- Surrounds the spinning blades of a robotic mower, moves up and down with them, and lets grass in from the front.
- Datum: disc axis; z = 0 is the blades' plane; −y is forward.
- Blades: tips at 130 mm radius. Disc parts reach z = 10, and a 44 mm hub z = 15 with an 18 mm boss above it.
- Carrier: foot at z = 22 with four 9 mm bosses for ST4.2 on a 57 circle, on the x and y axes. A 23.2 mm seal boss in its middle reaches down to z = 24.5. Round that boss the carrier is hollow, 62 mm wide and up to z = 30, with four 7 mm screw heads on a 38 circle, at 45° to the axes, down to z = 25.
- Above: the mower's floor at z = 22 beyond 62 mm radius; the guard can overrun 1 mm towards it. Behind: a step at y = 142.
- Casters sweep 65 mm round (±88, −197).
- At the lowest cut the blades run 20 mm above ground.
- Load: 130 N against a stone, from ahead.
- Wet grass; 20,000 a year.

The guard is a shallow bowl, 280 mm wide, with a front rounded to 139 mm radius. That leaves about 6 mm round the blade tips and about 10 to the casters. Its edge hangs 6 mm under the blades, so 14 stay to the ground at the lowest cut.

A closed wall would press the grass down before it is cut, so the front has eight openings at blade height. Narrow ones keep the bar below them strong. In the middle it is 5.7 high, 3.5 thick and 25.7 long. Clamped at its ends, it sees 130 × 25.7 / 8 = 418 N mm, or 36 MPa. Outermost the wall runs aslant, so an opening 24 wide and 2.5 deeper would leave a bar only about 3.5 high and 37 long. The same load gives 130 × 37 / 8 = 601 N mm there, or 84 MPa, which is about what breaks PP-GF30. So the outermost openings are only 18 wide, with their lower edge level with the others. The bar there is 6 high and 29 long, and sees 130 × 29 / 8 = 471 N mm, or 38 MPa. That leaves the most stress under the third opening from the middle on each side, where the bar is 5.8 high and 30 long: 130 × 30 / 8 = 488 N mm, or 41 MPa, about half of what breaks it.

PP-GF30 suits wet grass. All openings point straight ahead, so one slide forms them. The middle rises to meet the carrier. There a collar fits round the seal boss, and two pegs straddle a screw boss, so it can't turn. But the four bosses are alike, so it also goes on a quarter or half turn wrong, and then reaches 8 mm into a caster's sweep. Fit it with the openings ahead, and swing both casters right round to prove it.

The part in FreeCAD (millimetres):

```python
"""Guard. The origin lies on the disc's axis, 60 mm below the blades' plane."""

import math
import FreeCAD as App
import Part
from FreeCAD import Vector

SIDES = (1, -1)
DRAFT = 1.0  # of bosses, ribs and pockets
CORNER_R, ROOT_R = 1.8, 1.2  # of the inside corners between walls, and at the roots of ribs, bosses and thin walls
CLEAR_4 = 4.6
BOSS_4 = 9.0
GUARD_LEFT, GUARD_Z, GUARD_TOP, GUARD_WALL = [(140, -140, 139), (140, 140, 20)], 54, 79.5, 3.5
GUARD_SLOT_LOW, GUARD_SLOT_TOP = 60, 66
GUARD_SLOTS = [(s * x, w) for s in SIDES for x, w in ((15, 24), (45, 24), (75, 24), (105, 18))]  # middle and width; the bar under them meets stones and roots, and is longer where the wall runs aslant
GUARD_POSTS = [(s * x, y) for s in SIDES for x, y in ((121, -67.5), (138.5, 59))]
CUP_Z = 90
CUP_FOOT = 82
GUARD_PCD = 57
RECT_CORNERS = ((1, -1), (1, 1), (-1, 1), (-1, -1))


def tan(degrees):
    return math.tan(math.radians(degrees))


def outline(corners, grow=0.0, z=0.0):
    """The anticlockwise wire through a rectangle's corners (x, y, radius), moved outward by grow."""
    turns = []
    for (x, y, r), (a, b) in zip(corners, RECT_CORNERS):
        r += grow
        p = Vector(x + a * grow, y + b * grow, z)
        on_x, on_y = p - Vector(a * r, 0, 0), p - Vector(0, b * r, 0)
        middle = p - Vector(a, b, 0) * (r * (1 - math.sqrt(0.5)))
        turns.append((on_x, middle, on_y) if a * b < 0 else (on_y, middle, on_x))
    edges = []
    for here, there in zip(turns, turns[1:] + turns[:1]):
        edges.append(Part.Arc(*here).toShape())
        edges.append(Part.LineSegment(here[-1], there[0]).toShape())
    return Part.Wire(edges)


def rect(length, width, r=0, x=0, y=0):
    return [(x + a * length / 2, y + b * width / 2, r) for a, b in RECT_CORNERS]


def both_sides(left):
    """The corners of a symmetric outline from those at +x, listed from -y to +y."""
    return [*left, *[(-c[0], *c[1:]) for c in reversed(left) if c[0]]]


def drafted(corners, z0, z1, grow=0.0, draft=DRAFT):
    """A prism that has its size at z0 and narrows toward z1."""
    return Part.makeLoft([outline(corners, grow, z0), outline(corners, grow - abs(z1 - z0) * tan(draft), z1)], True, True)


def peg(d, z0, z1, x=0, y=0, draft=DRAFT):
    """A round boss at (x, y), d across at z0 and narrowing toward z1 above it."""
    return Part.makeCone(d / 2, d / 2 - (z1 - z0) * tan(draft), z1 - z0, Vector(x, y, z0))


def guard_screws():
    r = GUARD_PCD / 2
    return [(r, 0), (0, r), (-r, 0), (0, -r)]


GUARD = both_sides(GUARD_LEFT)


def guard_body(wall=0.0):
    body = drafted(GUARD, GUARD_Z - wall, GUARD_TOP - wall, -wall, 2)
    low = GUARD_TOP - 1
    dome = Part.makeCone(57 - 0.4 * wall, 46 - 0.4 * wall, CUP_FOOT - low, Vector(0, 0, low - wall))
    return body.fuse(dome).removeSplitter()


bosses = [peg(5.6, GUARD_Z, GUARD_TOP, x, y, draft=2) for x, y in GUARD_POSTS]
bosses.append(peg(28.4, CUP_FOOT, CUP_Z - 2))  # a collar centres it on the carrier, and two pegs beside a screw boss keep it from turning
bosses += [peg(3.6, CUP_FOOT, CUP_FOOT + 4, s * (BOSS_4 / 2 + 2), GUARD_PCD / 2 - 1, draft=3) for s in SIDES]
guard = guard_body().multiFuse(bosses).removeSplitter()
guard = guard.cut(guard_body(GUARD_WALL)).removeSplitter()

# the inside corner between the walls and the top, without the rim of the dome
corners = [
    e for e in guard.Edges
    if abs(e.CenterOfMass.z - (GUARD_TOP - GUARD_WALL)) < 0.01 and math.hypot(e.CenterOfMass.x, e.CenterOfMass.y) > 60
]
guard = guard.makeFillet(CORNER_R, corners)

# the root of the collar
root = [e for e in guard.Edges if abs(e.CenterOfMass.z - CUP_FOOT) < 0.01 and abs(e.Length - math.pi * 28.4) < 0.01]
guard = guard.makeFillet(ROOT_R, root)

cuts = [peg(23.4, CUP_FOOT - GUARD_WALL - 1, CUP_Z, draft=-DRAFT)]
cuts += [peg(CLEAR_4, CUP_FOOT - GUARD_WALL - 1, CUP_FOOT + 1, x, y, -DRAFT) for x, y in guard_screws()]
for x, width in GUARD_SLOTS:
    slot = drafted(rect(width, GUARD_SLOT_TOP - GUARD_SLOT_LOW - 1, 1.5, x, (GUARD_SLOT_LOW + GUARD_SLOT_TOP) / 2), 60, 150, 0, -0.6)
    cuts.append(slot.rotated(Vector(0, 0, 0), Vector(1, 0, 0), 90))
guard = guard.cut(cuts).removeSplitter()

result = guard
Part.show(result)
```
